The load deck of a lifting cart is screwed down on its table at four points. The deck is 4 mm steel plate stiffened with steel tubes 25 mm high, which rest on the table. At each fixing point there is no tube, so something is needed there to stop the screw pulling the plate down.

On the screw's axis the plate has a 25 mm hole, and the table below has an M8 thread. A washer 24 mm across and 2 mm thick goes through the plate's hole and must bear on your part. The nearest tube is 35 mm from the axis, and the table's edge 30 mm. Reckon with 15 kN of screw tension and 0.3 kN sideways. The part has to stay with the deck when it is lifted off. Volume: 240 a year.

The spacer must be exactly as high as the tubes, 25 mm, so that tubes and spacer meet the table together. I turn it from S235 bar, which welds to the deck plate and so stays with it.

It is 36 mm across. That is 5.5 mm more than the plate's hole all round, so the plate rests on its rim and there is a seam to weld underneath. It keeps 12 mm inside the table's edge.

The bore is 9 mm for the M8 screw. The washer drops through the plate and sits on the top face, so the screw clamps solid steel and the plate is not bent. Under the washer, 15 kN on about 374 mm² is 40 MPa. The edges have 0.5 mm chamfers, and both ends are alike.

The part in OpenSCAD (millimetres):

```openscad
// Deck boss.

$fn = 96;

CLEAR = 9;  // ISO 273 clearance hole for M8
LEAD_IN = 0.5;
RIB_H = 25;
BOSS_D = 36;

// The half section of a ring, with its four corners chamfered.
module half_section(r_in, r_out, h, c) {
    polygon([
        [r_in + c, 0],
        [r_out - c, 0],
        [r_out, c],
        [r_out, h - c],
        [r_out - c, h],
        [r_in + c, h],
        [r_in, h - c],
        [r_in, c]
    ]);
}

rotate_extrude()
    half_section(CLEAR / 2, BOSS_D / 2, RIB_H, LEAD_IN);
```
